- One of four holders that keep a bought snare drum on a robot's brackets by its lower steel hoop, without altering the drum. Heights count from the bracket's flat top, radii from the drum's axis.
- The hoop's lower edge is 12 mm up, at radius 178.5 to 183 mm.
- Its outer skirt, 1.6 mm thick and 185.6 mm in outside radius, has a free upper edge 39 mm up.
- A 3 mm rubber pad, 9 x 16 mm, goes under the hoop and should be pressed by about 0.6 mm.
- An M4 screw comes up through the bracket at radius 183 mm.
- A hand on the rim presses one holder down with 130 N or lifts it with 67 N.
- It is put on from outside, toward the axis.
- 12 a year.

The skirt's free edge gives a hold against lifting, so the part is a C that goes round the hoop: a foot below, a 5 mm wall outside, and a lip over the edge at 39 mm. The lip's underside slopes at its front and leads it over as the claw is pushed in.

It is printed in PA12 powder, which won't scratch the hoop. At 67 N of lift the wall bends by about 67 x 3.7 = 250 N mm. At 16 mm wide that makes under 5 MPa.

The pad's seat is 9.6 mm up, so the 3 mm pad is pressed by 0.6 mm and takes out rattle. The wall stands 0.4 mm clear of the skirt. A hole in the foot takes an M4 insert, 6 mm long.

CAD program (CadQuery, mm):

```python
"""Claw. Hooks round the lower hoop: x is the drum's radius, z up from the bracket's flat top."""

import cadquery as cq

INSERT_HOLE = {3: 4, 4: 5}  # seats of heat-set inserts
LONG_INSERT = 6
HOOP_RISE = 7
HOOP_SKIRT = -20
HOOP_LIP_R = 183
SKIRT_R = 185.6
CLAW_R = 183
CLAW_W = 16
CLAW_BASE = 12
CLAW_FROM = 173
CLAW_TO = 191
CLAW_LIP = 3.5
CLAW_PAD_T = 3
CLAW_SQUEEZE = 0.6

skirt = CLAW_BASE + HOOP_RISE - HOOP_SKIRT
seat = CLAW_BASE - CLAW_PAD_T + CLAW_SQUEEZE
section = [
    (CLAW_FROM, 0),
    (CLAW_TO, 0),
    (CLAW_TO, skirt + CLAW_LIP),
    (HOOP_LIP_R - 1, skirt + CLAW_LIP),
    (HOOP_LIP_R - 1, skirt + 1),
    (HOOP_LIP_R, skirt),
    (SKIRT_R + 0.4, skirt),
    (SKIRT_R + 0.4, seat),
    (CLAW_FROM, seat),
]
claw = (
    cq.Workplane("XZ")
    .polyline(section)
    .close()
    .extrude(CLAW_W / 2, both=True)
    .faces(">X")
    .edges("<Z")
    .fillet(2)
    .faces(">X")
    .edges(">Z")
    .fillet(3)
)
claw = claw.cut(
    cq.Workplane("XY")
    .center(CLAW_R, 0)
    .circle(INSERT_HOLE[4] / 2)
    .extrude(LONG_INSERT + 1.5)
)

result = claw
```
